A welding head slides up and down on the front of a 2 mm steel panel. Two cables pass from it through an opening in the panel. This part guides the head and protects the cables. Sizes are from the middle of the opening.

- Opening 56 wide, 114 high, corners 8. M3 studs point backward at ±33 across, ±58 up.
- The head's back plate, 6 thick, lies on the panel's front. Its window is 56 wide with 6 mm corners; the window's upper edge comes down to 44 above the middle.
- The window's lower edge must be stopped at 4 below the middle, before the cables are strained.
- The cables are 12.2 thick, 14 to each side of the centre. A thin sleeve with the head's sensor wires passes between them.
- The head weighs about 5 kg and is moved by hand, unlubricated. 300 a year.

Sliding dry against aluminium and rubbing on cables both point to acetal. One milled piece does both jobs, cut from plate in a single set-up.

A flange 75 x 130 x 4 sits behind the panel on the four studs. From it a sleeve fills the opening with 0.4 of play and covers the cut steel edge. The sleeve is 1.6 deep, so it stays 0.4 below the panel's front and the head never rubs on it.

Only two ribs go further, one at each side, standing 5 out of the panel into the 6 mm back plate. They are 55.6 apart over their outsides, which guides the 56 window. They run from 4 below the middle to 36 above it: their lower ends are the stop, and the upper ends keep 8 clear of the window's top.

The passage is 48 x 106, which leaves each cable 3.9 at the side. Its edges are still drawn square, and would wear into the cables as these move over them. Before the piece is made, the passage's front and rear rims and the ribs' inner front edges must get a 1 mm round. A back-rounding cutter reaches the rear rim through the passage, so one set-up still does.

The model, in CadQuery:

```python
"""Slide guide. Lines the way of the weld leads through the panel; its two ribs run in the window of the slide, the head's back plate.
The origin is the middle of the opening, on the panel's back face; y runs up and z forward. Heights named MID_H, and those of the studs, count from the panel's lower edge."""

import cadquery as cq

SIDES = (-1, 1)  # left, right
PANEL_T = 2
THROAT_W, THROAT_H, THROAT_MID_H, THROAT_WALL, THROAT_R = 56, 114, 91, 4, 8  # way of the weld leads
GUIDE_W, GUIDE_H, GUIDE_T, GUIDE_RIB_L, GUIDE_RIB_MID_H, GUIDE_RIB_T = 75, 130, 4, 40, 107, 5
GUIDE_R, GUIDE_WINDOW_R, GUIDE_PLAY = 3, 6, 0.4
GUIDE_STUDS = [(i * 33, THROAT_MID_H + j * 58) for i in SIDES for j in SIDES]
SLIDE_WINDOW_R = 6
CLEARANCE = {3: 3.4, 4: 4.5, 5: 5.5, 6: 6.6, 8: 9}


plate = (
    cq.Workplane("XY")
    .rect(GUIDE_W, GUIDE_H)
    .extrude(-GUIDE_T)
    .edges("|Z")
    .fillet(GUIDE_R)
    .faces(">Z")
    .workplane()
    .pushPoints([(x, h - THROAT_MID_H) for x, h in GUIDE_STUDS])
    .hole(CLEARANCE[3])
)
throat = (
    cq.Workplane("XY")
    .rect(THROAT_W - GUIDE_PLAY, THROAT_H - GUIDE_PLAY)
    .extrude(PANEL_T - GUIDE_PLAY)
    .edges("|Z")
    .fillet(THROAT_R)
)
ribs = (
    cq.Workplane("XY")
    .center(0, GUIDE_RIB_MID_H - THROAT_MID_H)
    .rect(THROAT_W - GUIDE_PLAY, GUIDE_RIB_L)
    .extrude(PANEL_T + GUIDE_RIB_T)
    .edges("|Z")
    .fillet(SLIDE_WINDOW_R)
)
window = (
    cq.Workplane("XY")
    .rect(THROAT_W - 2 * THROAT_WALL, THROAT_H - 2 * THROAT_WALL)
    .extrude(PANEL_T + GUIDE_RIB_T, both=True)
    .edges("|Z")
    .fillet(GUIDE_WINDOW_R)
)

result = plate.union(throat).union(ribs).cut(window)
```
